Base beam of a ball screw slide, 305 mm long; 1,000 a year. Datum: idle end x = 0, centre y = 0, underside z = 0.

- Guide rail, 12 wide, x 3 to 258, underside at z 12.5; ten M3 screws, 25 apart about x 130.5, reaching 4.5 mm in.
- Bearing block's foot, 28 wide, x 261 to 305, also at z 12.5; M4 at x 278.5 and 290, y ±10. Foot and rail must line up.
- Guide block above the rail: 27 wide, z 15.5 to 25.5.
- The carriage leaves a slot each side for a dust wall: y 15.4 to 18.4, roof at z 45.6. It reaches down to z 24.1 inside the walls and to z 35 outside them.
- End plates: M4 at (y, z) = (±18, 11.2) and (0, 5); at x = 0 also 4 mm dowels at (±18, 4).
- M5 square nuts below at y ±10; M4 square nuts in the sides at z 19.
- Carries 400 N down and a 1.02 kN stall along x, among chips.

Nearly everything here runs the full length, so I extrude it in 6063-T6 and saw it to 305 mm. The section brings the nut slots, the dust walls and 3.3 mm ports for end screws and dowels, which saves deep drilling.

The walls are 1.8 mm thick and end at z 45, 0.6 mm clear of the carriage all round. The channel between them is 29 mm wide at the guide block, 1 mm clear each side.

An extruded floor cannot line up rail and foot. I leave it at z 14 and mill one seat to z 12.5: 12.1 mm wide for the rail, 28.1 mm for the foot. Both are pushed against the -y flank, and the 0.1 mm of room lies on the other side. The dowel holes are reamed to 3.98 mm from that seat, for a press fit.

The rail's tap drill breaks into the middle port. The foot's threads open into the nut slots below, through 6.5 mm of metal.

CAD program (CadQuery, mm):

```python
"""Body."""

import math

import cadquery as cq

stroke, overtravel = 200, 0.5
carriage_len = 60
bay = stroke + carriage_len + 2 * overtravel  # idle plate to bearing block
edge_break = 0.3
die_r = 0.4  # least corner of an extrusion
seat_play = 0.1  # rail, guide block and bearing block lie against the -y flank of their seats; this is the room at the other
M3 = 3
M4 = 4
metric = {M3: (0.5, 3.4), M4: (0.7, 4.5)}
body_len, body_w, base_h = 305, 43, 25.5
inside_w, wall_t, wall_top = 32, 1.8, 45
wall_y = inside_w / 2 + wall_t
channel_y, channel_top, floor_z = 14.5, 23.5, 14
side_slot_z, side_mouth, side_lip = 19, 4.5, 1.4
side_room_h, side_room_t, side_relief = 7.4, 2.6, 1.2  # takes DIN 562 M4 square nuts
line_z, line_w = 14, 0.8  # fine V-groove under the side slot
foot_slot_y, foot_mouth, foot_lip, foot_room_w, foot_room_h = 10, 5.5, 1.8, 8.4, 4.2  # T-slots for M5 square nuts
end_screws = [(-18, 11.2), (0, 5), (18, 11.2)]  # M4, in the extrusion's ports
end_tap = 14
port_d = 3.3
idle_dowels = [(-18, 4), (18, 4)]  # reamed from the rail's seat; they put the idle bearing on the axis
dowel_d = 4
dowel_depth = 7
dowel_seat_d = dowel_d - 0.02
dowel_drill_d, dowel_drill_depth = 3.8, dowel_depth + 1
seat_z, seat_corner = 12.5, 4.5  # milled seat of rail and bearing block
rail_w = 12
rail_pitch = 25
rail_holes = 10
rail_tap = 5.3
rail_xs = [bay / 2 + (k - (rail_holes - 1) / 2) * rail_pitch for k in range(rail_holes)]
block_w = 28
foot_xs = (17.5, 29)
foot_y = 10


def rounded(corners):
    """A sketch through corners (u, v) or (u, v, radius)."""
    sketch = cq.Sketch().polygon([c[:2] for c in [*corners, corners[0]]])
    for r in sorted({c[2] for c in corners if len(c) == 3}):
        spots = [c[:2] for c in corners if c[2:] == (r,)]
        sketch = (
            sketch.vertices()
            .filter(lambda v: any(math.dist(v.toTuple()[:2], spot) < 1e-6 for spot in spots))
            .fillet(r)
            .reset()
        )
    return sketch


def both_sides(half):
    """The corners of a symmetric outline, from those of its right half, bottom to top."""
    return [*half, *[(-u, *rest) for u, *rest in reversed(half)]]


def across(x):
    """The workplane across the slide at x; its axes are y and z."""
    return cq.Workplane("YZ", origin=(x, 0, 0))


def dowel_seat():
    """A blind reamed hole along +x from x = 0, with the drill's run-on and point."""
    core, r = dowel_drill_d / 2, dowel_seat_d / 2
    return (
        cq.Workplane("XY")
        .polyline([
            (0, 0),
            (dowel_drill_depth + 0.36 * core, 0),
            (dowel_drill_depth, core),
            (dowel_depth, core),
            (dowel_depth, r),
            (edge_break, r),
            (0, r + edge_break),
        ])
        .close()
        .revolve(360, (0, 0), (1, 0))
    )


def body_section():
    lip_y, back_y = body_w / 2 - side_lip, body_w / 2 - side_lip - side_room_t
    half = []
    for way in (-1, 1):  # T-slot underneath
        mouth, room = foot_slot_y + way * foot_mouth / 2, foot_slot_y + way * foot_room_w / 2
        half += [(mouth, 0, die_r), (mouth, foot_lip, die_r), (room, foot_lip, die_r), (room, foot_lip + foot_room_h, die_r)][::-way]
    half += [(body_w / 2, 0, 1), (body_w / 2, line_z - line_w / 2), ((body_w - line_w) / 2, line_z), (body_w / 2, line_z + line_w / 2)]
    for way in (-1, 1):  # side slot
        mouth, room = side_slot_z + way * side_mouth / 2, side_slot_z + way * side_room_h / 2
        half += [(body_w / 2, mouth, die_r), (lip_y, mouth, die_r), (lip_y, room, die_r), (back_y, room, die_r), (back_y, mouth), (back_y - side_relief, mouth - way * side_relief, 1.5)][::-way]
    half += [(body_w / 2, base_h, 1), (wall_y, base_h, die_r), (wall_y, wall_top, die_r), (wall_y - wall_t, wall_top, die_r),
             (wall_y - wall_t, channel_top, die_r), (channel_y, channel_top, die_r), (channel_y, floor_z, die_r)]
    return rounded(both_sides(half)).push([*end_screws, *idle_dowels]).circle(port_d / 2, mode="s").reset()


def seat_outline():
    """Plan of the milled seat: a groove for the rail that widens for the bearing block's foot. The -y flanks are the datum of both."""
    rail, foot, step = rail_w / 2, block_w / 2, bay - seat_corner - 1
    half = [(0, rail), (step, rail), (step, foot, seat_corner), (body_len, foot)]
    return rounded([*[(x, -y, *r) for x, y, *r in half], *[(x, y + seat_play, *r) for x, y, *r in reversed(half)]])


body = across(0).placeSketch(body_section()).extrude(body_len)

seat = cq.Workplane("XY", origin=(0, 0, seat_z))
body = body.cut(seat.placeSketch(seat_outline()).extrude(floor_z - seat_z))

rail_spots = [(x, 0) for x in rail_xs]
foot_spots = [(bay + x, way * foot_y) for x in foot_xs for way in (-1, 1)]
body = (
    body.copyWorkplane(seat)
    .pushPoints(rail_spots)
    .circle(M3 / 2)
    .cutBlind(-rail_tap)
    .copyWorkplane(seat)
    .pushPoints(rail_spots)
    .circle((M3 - metric[M3][0]) / 2)
    .cutBlind(-(seat_z - end_screws[1][1]))
    .copyWorkplane(seat)
    .pushPoints(foot_spots)
    .circle(M4 / 2)
    .cutBlind(-(seat_z - foot_lip - foot_room_h))
)

for x, inward in ((0, 1), (body_len, -1)):
    body = body.copyWorkplane(across(x)).pushPoints(end_screws).circle(M4 / 2).cutBlind(inward * end_tap)

for y, z in idle_dowels:
    body = body.cut(dowel_seat().translate((0, y, z)))

result = body
```
